A robot's front castors hang on a cross beam that rocks 2° each way about a fixed lengthwise pin of 24.95 mm. The cheek holds the pin's front end, 70 mm above the base plate on the centreline, and stands on that plate. In a hard stop the pin pushes up on it with 3.8 kN. It also holds two stop pins of 18 mm, 88 mm to each side and 20.9 mm above the plate, which reach back under the beam. The beam's front face is 7 mm behind the cheek. Two lengthwise runners, 6 mm thick and 30 mm high, are joined to the cheek's back, 43 mm each side of centre. An electronics table passes 118 mm above the plate. Indoor use, -10 to 45 °C; 800 a year.

One flat plate can hold all three pins, so it is laser cut from 8 mm S355 and welded to the base plate and runners. Two 30 mm tabs, 70 mm each side of centre, set its place.

The pin bears on 25 × 8 mm, so 3.8 kN gives 19 MPa. Above the finished hole 13.5 mm of steel remains. The hole is reamed in the welded frame, in line with the one for the pin's other end, since welding would pull two finished holes apart. Cut at its finished 25 mm, it would leave the reamer nothing, so the laser cuts it at 23 mm. That leaves 1 mm a side, and the hole is bored in line before it is reamed to 25 mm. The hole for the pin's other end must be cut at 23 mm too, which is asked of that part's designer.

The foot is 216 mm wide to take in the stop pins, whose holes have 0.4 mm of play for welding. From there the sides slope up to a narrow head round the main pin, 96 mm high; nothing needs holding in the upper corners.

CAD program (build123d, mm):

```python
"""Cheek. It holds the front end of the beam's pin, and the two stops under the beam.

It is drawn lying flat: y is up, from the top of the base plate, and z points back, to the beam.
BASE_TOP and the heights ending in _Z are above the floor.
"""

import math
from build123d import *

BASE_TOP = 35
THICK_T = 8
TAB_L, TAB_H, TAB_PLAY = 30, 5, 0.2
CHEEK_TABS = (-70, 70)
BEAM_Z = 105
BEAM_HALF = 34
BEAM_SWING = 2
BEAM_PIN_HOLE = 23  # as laser cut; bored and reamed to 25 in the welded frame
STOP_ARM = 88
STOP_D = 24
STOP_PIN_D = 18


def rounded(points):
    """A polygon of (x, y, corner radius)."""
    with BuildSketch() as sketch:
        with BuildLine():
            Polyline(*[p[:2] for p in points], close=True)
        make_face()
        for x, y, r in points:
            if r:
                fillet(sketch.vertices().sort_by_distance((x, y, 0))[0], r)
    face = sketch.sketch.faces()[0]
    return face if face.normal_at().Z > 0 else -face


def tabs(places, length=TAB_L):
    with BuildSketch() as sketch:
        with Locations(*[(p, 0) for p in places]):
            Rectangle(length, 2 * TAB_H)
    return sketch.sketch


def mirrored(half):
    """An outline of (x, y, radius) and its other half."""
    return half + [(-x, y, r) for x, y, r in half[::-1]]


BEAM_STOP_Z = BEAM_Z - round((BEAM_HALF + STOP_D / 2 + STOP_ARM * math.sin(math.radians(BEAM_SWING))) / math.cos(math.radians(BEAM_SWING)), 1)

pin, stop, half = BEAM_Z - BASE_TOP, BEAM_STOP_Z - BASE_TOP, STOP_ARM + 20
with BuildPart() as part:
    with BuildSketch():
        add(rounded(mirrored([(half, 0, 0), (half, stop + 20, 10), (22, pin + 26, 15)])))
        add(tabs(CHEEK_TABS))
        with Locations((-STOP_ARM, stop), (STOP_ARM, stop)):
            Circle(STOP_PIN_D / 2 + TAB_PLAY, mode=Mode.SUBTRACT)
    extrude(amount=THICK_T)
    with Locations((0, pin)):
        Hole(BEAM_PIN_HOLE / 2)

result = part.part
```
